We need the front cover of a driverless warehouse truck, 300 a year, with little money for tools. It hides the battery and electrics, carries no load but must stand knocks from cartons, and one fitter lifts it off.

Datum: steering axis on the floor, y toward the rear. The body behind starts at y = 2. It is 840 mm wide, 1,226 mm high, and has a 38 x 38 mm chamfer along its top edges, which the cover should continue. Below, a floor plate's top is at 92 mm. Inside, a shelf reaches y = -126 in the middle and cables reach y = -122. A scanner's hood stands in front, at y = -146, up to 150 mm high.

A vertical light unit, 575 x 56 mm and 20 mm deep, sits inside against the front, centred 808 mm up, ahead of the cables. Its lit face, 544.4 x 29.4 mm, stands a further 5 mm forward and fills a round-ended slot of 545 x 30 mm. Separate blocks, not yours, fasten the cover.

A moulding tool for a shell more than a metre tall can't be paid back by 300 pieces a year. I thermoform it from ABS, which is tough against knocks and takes paint, over one raised tool.

The shell comes off that tool forward, so flanks and top lean by 3 degrees and the edges are blended by 10 mm. The front corners have a radius of 75 mm. The wall is 4 mm. The cover runs from 96 mm up to the deck and ends at y = 0, which leaves 4 mm to the floor plate and a 2 mm seam to the body.

The front can't simply move forward for the light unit, because of the hood. It lies at y = -138, 8 mm behind the hood. From 445 mm upward a raised panel reaches y = -148, so the unit fits ahead of the cables. The panel also stiffens the wide front, which is slightly bowed. The slot for the light is routed after forming.

The model, in FreeCAD:

```python
"""Cover."""

import math
import FreeCAD as App
import Part
from FreeCAD import Vector

BODY_HALF = 420
BODY_TOP = 1226
BODY_CHAMFER = 38
CREASE_Z = BODY_TOP - BODY_CHAMFER
COVER_FRONT, COVER_SWEEP, COVER_BOW, COVER_CORNER, COVER_BOTTOM = -138, 5000, 3.5, 75, 96
COVER_WALL, COVER_DRAFT, COVER_BLEND = 4, 3, 10
SHIELD_FRONT, SHIELD_BOTTOM, SHIELD_LOW_HALF, SHIELD_TAPER, SHIELD_CORNER = -148, 445, 88, 5.5, 24
STRIP_Z, STRIP_L, STRIP_W = 808, 545, 30


def bow_line(front, sweep, bow, corner, inset, back, draft=0):
    """The cover's plan: a bowed front, a short flat, a round corner and a straight side to y = back, on both sides."""
    a, d = math.radians(bow), math.radians(draft)
    front, sweep, corner, half = front + inset, sweep - inset, corner - inset, BODY_HALF - inset / math.cos(d)
    start = Vector(sweep * math.sin(a), front + sweep * (1 - math.cos(a)), 0)
    along, inward = Vector(math.cos(a), math.sin(a), 0), Vector(-math.sin(a), math.cos(a), 0)
    outward = Vector(math.cos(d), -math.sin(d), 0)
    centre = start + inward * corner
    run = half - corner / math.cos(d) + centre.y * math.tan(d) - centre.x
    flat = along * (run / (along.x - along.y * math.tan(d)))
    middle = (outward - inward).normalize()
    right = [
        start,
        start + flat,
        centre + flat + middle * corner,
        centre + flat + outward * corner,
        Vector(half + back * math.tan(d), back, 0),
    ]
    left = [Vector(-p.x, p.y, 0) for p in right]
    line = [
        Part.LineSegment(left[4], left[3]),
        Part.Arc(left[3], left[2], left[1]),
        Part.LineSegment(left[1], left[0]),
        Part.Arc(left[0], Vector(0, front, 0), right[0]),
        Part.LineSegment(right[0], right[1]),
        Part.Arc(right[1], right[2], right[3]),
        Part.LineSegment(right[3], right[4]),
    ]
    return [curve.toShape() for curve in line]


def cover_line(inset, back):
    return bow_line(COVER_FRONT, COVER_SWEEP, COVER_BOW, COVER_CORNER, inset, back, COVER_DRAFT)


def closed(line):
    """The face inside a plan line, shut across its back."""
    shut = Part.makeLine(line[-1].Vertexes[-1].Point, line[0].Vertexes[0].Point)
    return Part.Face(Part.Wire(line + [shut]))


def cover_form(inset):
    """The cover's solid shape, inset from its outer face; it runs on below the cover and behind it."""
    slope, low, ramp, reach = inset * math.sqrt(2), COVER_BOTTOM - 30, 20, 60

    # crown: a tall block with a 45 degree slope round its top, cut off by the tilted top plane
    rise = BODY_CHAMFER + ramp + 8
    base = CREASE_Z - ramp - slope - BODY_TOP
    crown = closed(cover_line(-ramp, 300)).translated(Vector(0, 0, base)).extrude(Vector(0, 0, BODY_TOP + rise))
    rim = [e for e in crown.Edges if e.CenterOfMass.z > base + BODY_TOP + rise - 0.1 and e.CenterOfMass.y < 299]
    crown = crown.makeChamfer(rise, rim)
    above = Part.makeBox(1000, 1000, 100, Vector(-500, -500, 0))
    above.Placement = App.Placement(Vector(0, 0, BODY_TOP - inset), App.Rotation(Vector(1, 0, 0), COVER_DRAFT))
    crown = crown.cut(above)

    form = closed(cover_line(inset, reach)).translated(Vector(0, 0, low)).extrude(Vector(0, 0, BODY_TOP + 100))

    # shield: rooted inside the body, with a 45 degree slope up to its front
    grow = ramp - slope
    foot, head = SHIELD_BOTTOM - grow, BODY_TOP + 40
    half = lambda z: SHIELD_LOW_HALF + grow + (z - SHIELD_BOTTOM) * math.tan(math.radians(SHIELD_TAPER))
    root = SHIELD_FRONT + 2 * ramp
    corners = [(-half(foot), foot), (half(foot), foot), (half(head), head), (-half(head), head)]
    points = [Vector(x, root, z) for x, z in corners]
    shield = Part.Face(Part.makePolygon(points + points[:1])).extrude(Vector(0, inset - 2 * ramp, 0))
    shield = shield.makeFillet(SHIELD_CORNER + grow, [e for e in shield.Edges if e.BoundBox.YLength > 1])
    rim = [e for e in shield.Edges if e.CenterOfMass.y < SHIELD_FRONT + inset + 0.1]
    shield = shield.makeChamfer(ramp - inset, rim)
    form = form.fuse(shield).removeSplitter()

    front = min(form.Faces, key=lambda f: f.CenterOfMass.y)
    form = form.makeFillet(COVER_BLEND - inset, front.Edges)
    face = next(f for f in form.Faces if len(f.Wires) > 1)
    inner = next(w for w in face.Wires if not w.isSame(face.OuterWire))
    form = form.makeFillet(COVER_BLEND + inset, inner.Edges)

    form = form.common(crown).removeSplitter()
    top = max((f for f in form.Faces if isinstance(f.Surface, Part.Plane)), key=lambda f: f.CenterOfMass.z)
    form = form.makeFillet(COVER_BLEND - inset, [e for e in top.Edges if e.CenterOfMass.y < reach - 1])
    crease = [
        e for e in form.Edges
        if all(CREASE_Z - ramp < v.Z < CREASE_Z + 0.1 for v in e.Vertexes) and e.CenterOfMass.y < reach - 1
    ]
    return form.makeFillet(COVER_BLEND - inset, crease)


def cover_shell():
    space = Part.makeBox(1000, 200, BODY_TOP + 10 - COVER_BOTTOM, Vector(-500, -200, COVER_BOTTOM))
    return cover_form(0).common(space).cut(cover_form(COVER_WALL))


def strip_slot():
    """The upright slot through the shield's front."""
    r, y = STRIP_W / 2, SHIELD_FRONT - 1
    low, high = STRIP_Z - STRIP_L / 2 + r, STRIP_Z + STRIP_L / 2 - r
    outline = [
        Part.LineSegment(Vector(r, y, low), Vector(r, y, high)),
        Part.Arc(Vector(r, y, high), Vector(0, y, high + r), Vector(-r, y, high)),
        Part.LineSegment(Vector(-r, y, high), Vector(-r, y, low)),
        Part.Arc(Vector(-r, y, low), Vector(0, y, low - r), Vector(r, y, low)),
    ]
    face = Part.Face(Part.Wire([curve.toShape() for curve in outline]))
    return face.extrude(Vector(0, COVER_WALL + 2, 0))


cover = cover_shell().cut(strip_slot()).removeSplitter()

result = cover
Part.show(result)
```
